A worm gearbox with its motor hangs on the shaft that it drives, and something must stop it from turning with that shaft. The peak reaction is 82 N m. The gearbox's flat side has four M6 threads on a 72 mm circle, at 45 degrees to the motor's axis, round a 40 mm hub that stands 2 mm proud. The fixed point is a 25 mm round tube parallel to the shaft, 107 mm from it along the motor's direction and 15 mm below. The unit is pushed into place along that same direction, and must not be strained if shaft and tube are slightly out of true. At 74 mm from the shaft the part passes a guard through a slot 8 mm wide and 90 mm high. The motor and its flange are 90 mm across, with their axis 50 mm above the shaft; from 55 mm out they stand 5 mm proud of the gearbox's flat side. 300 a year.

An arm that ends in an open fork suits the way the unit goes in: the fork slides over the tube, and no fastener is needed there. It holds only against rotation, so it can't force the gearbox out of line with its shaft.

The arm is a flat plate, laser-cut from 3 mm S235 and zinc plated. Its slot is 25.6 mm wide, which leaves 0.6 mm on the tube. A round end centred on the tube would leave only 0.3 mm toward the shaft, while a welded tube can easily stand 1 mm too near: the fork would then strike it and push the gearbox and its shaft aside. So the slot is cut 2 mm deeper, with its round end centred 105 mm from the shaft along the motor's direction, which leaves 2 mm even while the tube bears on a prong. A 46 mm hole clears the turning hub, and four 6.6 mm holes take the screws.

At 108 mm the reaction is 82 / 0.108 = 760 N. The fork's lower prong is the weakest place: 9 mm from where it touches the tube it is 12.8 mm deep, and 6.8 N m / 82 mm³ = 83 MPa, far below the 235 MPa at which the steel yields. The arm tapers toward the fork, so it passes the guard's slot with room to move, and clears the motor's flange by 1.8 mm.

The model, in CadQuery:

```python
"""Torque arm."""

import math
import cadquery as cq

CLEAR = {2: 2.4, 3: 3.4, 4: 4.5, 5: 5.5, 6: 6.6, 8: 9, 10: 10.5}  # ISO 273


def sin(a):
    return math.sin(math.radians(a))


def cos(a):
    return math.cos(math.radians(a))


def polar(p, length, angle):
    return (p[0] + length * cos(angle), p[1] + length * sin(angle))


TIE_TUBE = {"type": "tube", "d": 25, "wall": 2}
TORQUE_PCD = 72
TORQUE_T = 3
TORQUE_AT = (107, -15)

HUB_R, END_R = 44, 23
along = math.degrees(math.atan2(TORQUE_AT[1], TORQUE_AT[0]))
lean = math.degrees(math.acos((HUB_R - END_R) / math.hypot(*TORQUE_AT)))  # from the centre line to the tangent points

arm = (
    cq.Workplane("XY")
    .moveTo(*polar((0, 0), HUB_R, along - lean))
    .lineTo(*polar(TORQUE_AT, END_R, along - lean))
    .threePointArc(polar(TORQUE_AT, END_R, along), polar(TORQUE_AT, END_R, along + lean))
    .lineTo(*polar((0, 0), HUB_R, along + lean))
    .threePointArc(polar((0, 0), HUB_R, along + 180), polar((0, 0), HUB_R, along - lean))
    .close()
    .moveTo(0, 0)
    .circle(46 / 2)
    .polarArray(TORQUE_PCD / 2, 45, 360, 4)
    .circle(CLEAR[6] / 2)
    .extrude(TORQUE_T)
)

# its round end lies 2 mm behind the tube's middle, so a tube welded too near can't push the gearbox
slot_w = TIE_TUBE["d"] + 0.6
slot = (
    cq.Workplane("XY", origin=(TORQUE_AT[0] + 18, TORQUE_AT[1], -1))
    .slot2D(40 + slot_w, slot_w)
    .extrude(TORQUE_T + 2)
)

result = arm.cut(slot)
```
